The drone's battery is changed many times a day through a round opening in the top of its body. Please design the lid. It comes off by hand, without tools, and keeps rain out.

The datum is the flat ledge round the opening, on the opening's axis. The ledge runs out to radius 139; beyond it the body falls 11 in the next 14. The opening's bore is 236 mm, with an upstand 3.5 high and 120.6 in outer radius. Round that lies a foam ring, radii 121 to 129 and 3 thick, which seals when squeezed to 2. Four ASA catches, 5.2 wide and 90 degrees apart, stand into the bore to radius 116.9; their undersides are 2.2 below the ledge.

Inside, the battery's handle rises 25 above the ledge, 100 long and 18 wide across the middle. The lid sits in sun and rotor wash. We build 1,000 a year.

A shallow dome clears the handle and sheds water, and it is stiff at a thin wall. I mould it in ASA for the sunlight: 270 mm across, 42 high, with a 2 mm skin.

A round rib at radius 125 ends 2 mm above the ledge, so it squeezes the 3 mm foam by a third when the rim sits down. Four tabs hang inside the upstand, 14 wide and about 1.6 thick, at radius 117.6. They overlap the catches by 0.7 mm. Being inside the seal, their windows can't leak.

Each window is 6 mm wide, for the 5.2 mm catch, and its sill slopes at 45 degrees from level, so that a firm pull bends the tab and lets go. The sill slides while friction stays below tan 45°, which is 1. At 30 degrees it could jam: it would slide only below 0.58, and ASA on ASA can reach 0.6 or more.

A lip 32 mm wide stands 20 mm out from the rim for the fingers. Its first 4 mm lies on the ledge, and the body is about 13 mm below its edge. A lip of 10 mm would leave only about 5 mm there, too little for a fingertip. It is 3 mm thick: a pull of 60 N at its edge puts 25 MPa on its root, where the skin's 2 mm would see 56 MPa, above ASA's yield of about 45. The windows need slides in the mould, which reach in under the rim.

The model, in CadQuery:

```python
"""Battery hatch. The ledge round the opening lies at z = 500."""

from math import radians, sqrt, tan
import cadquery as cq

LEDGE_Z = 500
SHELL_WALL, UPPER_WALL = 2, 2.2
HATCH_R = 135
CROWN_Z = 542
TAB_W, TAB_T, TAB_END, TAB_R, TAB_BARB, TAB_ANGLES = 14, 1.6, 494.5, 117.6, 0.7, (0, 90, 180, 270)
HATCH_GASKET_T = 3
HATCH_RIB_R = 125


def slope(angle):
    return tan(radians(angle))


def turned(points, angle=360):
    """A solid about z from (radius, height) corners."""
    return cq.Workplane("XZ").polyline(points).close().revolve(angle, (0, 0, 0), (0, 1, 0))


def dome(e, low):
    """The hatch's dome, e inside its skin, closed at height low."""
    rim = LEDGE_Z + 2
    r = (HATCH_R ** 2 + (CROWN_Z - rim) ** 2) / 2 / (CROWN_Z - rim)
    on = lambda x: (x, CROWN_Z - r + sqrt((r - e) ** 2 - x * x))
    return (
        cq.Workplane("XZ")
        .moveTo(*on(0))
        .lineTo(0, low)
        .lineTo(HATCH_R - e, low)
        .lineTo(*on(HATCH_R - e - 0.1))
        .threePointArc(on(70), on(0))
        .close()
        .revolve(360, (0, 0, 0), (0, 1, 0))
    )


def tab_window(reach=TAB_R + 1):
    """The body's catch sits here; the sill slopes, so that a pull on the lip pushes the tab inward."""
    sill = lambda r: LEDGE_Z - UPPER_WALL - (r - TAB_R + TAB_BARB) * slope(45)
    inner, top = TAB_R - TAB_T - 0.5, LEDGE_Z - 0.3
    return (
        cq.Workplane("XZ")
        .polyline([
            (inner, sill(inner)),
            (TAB_R + 0.5, sill(TAB_R + 0.5)),
            (reach, sill(TAB_R + 0.5) - 0.2),
            (reach, top + 0.2),
            (inner, top),
        ])
        .close()
        .extrude(3, both=True)
    )


r, top = TAB_R, LEDGE_Z + 14
tab = [(r - TAB_T - 0.2, top), (r + 0.2, top), (r, TAB_END + 1.5), (r - 0.8, TAB_END), (r - TAB_T + 0.1, TAB_END)]
rib, seat = HATCH_RIB_R, LEDGE_Z + 2 * HATCH_GASKET_T / 3

hatch = dome(0, LEDGE_Z).cut(dome(SHELL_WALL, LEDGE_Z - 1))
inside = dome(SHELL_WALL / 2, TAB_END - 1)

# the tab narrows toward its end by 1 degree a side
high, low = top + 1, TAB_END - 1
half, half_end = TAB_W / 2, TAB_W / 2 - (high - low) * slope(1)
tab_sides = (
    cq.Workplane("YZ", origin=(100, 0, 0))
    .polyline([(-half, high), (-half_end, low), (half_end, low), (half, high)])
    .close()
    .extrude(30)
)
blade = (
    turned(tab, 20)
    .rotate((0, 0, 0), (0, 0, 1), -10)
    .intersect(tab_sides)
    .intersect(inside)
    .cut(tab_window())
)
for a in TAB_ANGLES:
    hatch = hatch.union(blade.rotate((0, 0, 0), (0, 0, 1), a))

hatch = hatch.union(
    turned([(rib - 1, seat), (rib + 1, seat), (rib + 1.2, top), (rib - 1.2, top)]).intersect(inside)
)

# lifting lip, out to where a fingertip fits under it
lip = (
    cq.Workplane("XY", origin=(0, HATCH_R + 8.75, LEDGE_Z))
    .placeSketch(cq.Sketch().rect(32, 22.5).vertices().fillet(2))
    .extrude(3, taper=0.5)
)
hatch = hatch.union(lip)

result = hatch
```
